Between the two ball bearings of a mower's track wheel, something must hold the inner rings apart and carry the clamping force of the axle nuts. Measured from the wheel's middle:
- The inner rings' facing sides are 26 mm away on each side. The rings are 20 mm in bore and 28.6 mm outside.
- The axle is 20 mm thick. Grease leaves it through one 3 mm hole, 22 mm from the middle, toward the outer end.
- The wheel's bore between the bearings is 41 mm.
- The clamping force is up to 30 kN.
- The axle is pushed in last, blind, through the finished wheel.
- Fitters should not have to watch which way round it goes. 2,400 a year.

The clamping force sets the section. A 28 mm tube with a 20.5 mm bore touches only the inner rings. After the chamfers its end faces keep 175 mm², which makes 30,000 / 175 = 171 MPa, within S235. It is turned from bar to 52 mm and zinc-plated.

Before the axle is in, nothing would hold the tube central. A collar 39 mm across and 12 mm wide at mid-length does that with 1 mm of room in the wheel, and 1 mm lead-ins at both ends guide the axle through.

Two 4 mm cross holes, 22 mm to either side of the middle, pass right through the tube. One of them always lies over the axle's port, whichever end goes in first. The gap round the axle carries grease to it at any angle.

The part in build123d (millimetres):

```python
"""Bearing spacer. It stands on one end at z = 0; the wheel's middle is at z = 26."""

import math
from build123d import *

WHEEL_BEARING = (20, 47, 14)
BEARING_SPAN = 80
SPACER_D = 28
SPACER_LEAD = 1
INNER_COLLAR = (39, 20, 32)
AXLE_D = 20
GREASE_PORT = 22
X = Vector(1, 0, 0)
Z = Vector(0, 0, 1)


def contour(points, radii):
    """A closed wire through points, each corner rounded by its radius."""
    edges, ends = [], []
    for before, corner, after, radius in zip([points[-1], *points], points, [*points[1:], points[0]], radii):
        a, b = (before - corner).normalized(), (after - corner).normalized()
        half = math.radians(a.get_angle(b)) / 2
        back = radius / math.tan(half) if radius else 0
        crown = corner + (a + b).normalized() * (radius / math.sin(half) - radius) if radius else None
        ends.append((corner + a * back, crown, corner + b * back))
    for (start, crown, end), following in zip(ends, [*ends[1:], ends[0]]):
        if crown is not None:
            edges.append(Edge.make_three_point_arc(start, crown, end))
        if (following[0] - end).length > 1e-6:
            edges.append(Edge.make_line(end, following[0]))
    return Wire(edges)


def outline(corners, radius=0, holes=()):
    """A face from corners (u, v) or (u, v, corner radius)."""
    if sum(a[0] * b[1] - a[1] * b[0] for a, b in zip(corners, [*corners[1:], corners[0]])) < 0:
        corners = corners[::-1]
    return Face(contour([Vector(c[0], c[1]) for c in corners], [c[2] if len(c) > 2 else radius for c in corners]), list(holes))


def drill(diameter, spots, way=Z, depth=10):
    """Holes in the part that is being built, reaching depth to both sides of each spot."""
    with Locations(*(Plane(Vector(spot), z_dir=way) for spot in spots)):
        Cylinder(diameter / 2, 2 * depth, mode=Mode.SUBTRACT)


SPACER_BORE, BEARING_GAP = AXLE_D + 0.5, BEARING_SPAN - 2 * WHEEL_BEARING[2]


def spacer_profile(length, collar):
    """Corners (radius, z) of a spacer's outside, from its top to z = 0."""
    r, (diameter, low, high) = SPACER_D / 2, collar
    rim = diameter / 2
    return [(r - 0.5, length), (r, length - 0.5), (r, high), (rim - 0.5, high), (rim, high - 0.5), (rim, low + 0.5), (rim - 0.5, low), (r, low), (r, 0.5), (r - 0.5, 0)]


def wheel_spacer(length, collar):
    r = SPACER_BORE / 2
    with BuildPart() as spacer:
        with BuildSketch(Plane.XZ):
            add(outline([*spacer_profile(length, collar), (r + SPACER_LEAD, 0), (r, SPACER_LEAD), (r, length - SPACER_LEAD), (r + SPACER_LEAD, length)]))
        revolve(axis=Axis.Z)
    return spacer.part


with BuildPart() as spacer:
    add(wheel_spacer(BEARING_GAP, INNER_COLLAR))
    drill(4, [(0, 0, BEARING_GAP / 2 + z) for z in (-GREASE_PORT, GREASE_PORT)], X, SPACER_D)

result = spacer.part
```
